In a spot-welding gun, this piece leads current, force and cooling water from an upright arm to a level welding cap. Set the datum on the arm's axis, at the height of the weld.

The arm's socket opens 65 mm above the weld: bore 20.04 mm, 44 mm deep, with an O-ring at its floor. A clamp closes it round the shank. The bought cap has a 12 mm shank with 1:10 taper, 8 mm long. It stands 10 mm beyond its seat, and must touch the sheet 49 mm from the arm's axis. A soft water tube, 6 mm across, runs inside right into the cap; the water returns round it.

Each weld brings 2 kN along the cap and 8 kA for 0.2 s, 20 times a minute. Two per gun, 120 a year.

Water has to turn a right angle with the current, so I start from copper tube and bend it once. A block drilled from two sides would need a plug and give a sharp corner that the soft tube cannot pass.

The tube is 20 mm outside, to fit the socket, and 10 mm inside. Round the 6 mm water tube that leaves 50 mm² for the return flow. The bend has a 30 mm radius. The upright leg reaches the socket's floor 109 mm above the weld, and the level leg ends 39 mm from the arm's axis, where the cap adds its 10.

At the socket's mouth the weld force bends the tube by 2,000 N x 65 mm / 736 mm³ = 177 MPa. Soft annealed copper would yield, so a hard grade is needed. The outside of the bend stretches by 10 / 30, a third, so a trial must show that the grade bends without cracking.

After bending, the end is reamed to the 1:10 taper, 9 mm deep, so that the cap wedges tight before its shank reaches the floor.

The model, in CadQuery:

```python
"""Electrode."""

import cadquery as cq

TAPER = 0.05  # a side: the 1:10 electrode taper of ISO 1089

TIP_Z = -450
ROD_END = -385
ELECTRODE_D, ELECTRODE_BORE, ELECTRODE_SEAT, CAP_SHANK = 20, 10, 44, (12, 8)
ELECTRODE_R, ELECTRODE_IN = 30, 9
ELECTRODE_DOWN = ROD_END + ELECTRODE_SEAT - TIP_Z - ELECTRODE_R


def bent_tube(outside, bore, top, reach):
    """Comes down from top, and turns toward +X on the electrode's radius."""
    path = (
        cq.Workplane("XZ")
        .moveTo(0, top)
        .lineTo(0, ELECTRODE_R)
        .tangentArcPoint((ELECTRODE_R, 0), relative=False)
        .lineTo(reach, 0)
    )
    return (
        cq.Workplane("XY", origin=(0, 0, top))
        .circle(outside / 2)
        .circle(bore / 2)
        .sweep(path)
    )


reach = ELECTRODE_R + ELECTRODE_IN
skin = bent_tube(ELECTRODE_D, ELECTRODE_BORE, ELECTRODE_DOWN + ELECTRODE_R, reach)

r = CAP_SHANK[0] / 2
depth = CAP_SHANK[1] + 1
socket = (
    cq.Workplane("XZ")
    .polyline([(reach, 0), (reach, r), (reach - depth, r - TAPER * depth), (reach - depth, 0)])
    .close()
    .revolve(360, (0, 0), (1, 0))
)

result = skin.cut(socket)
```
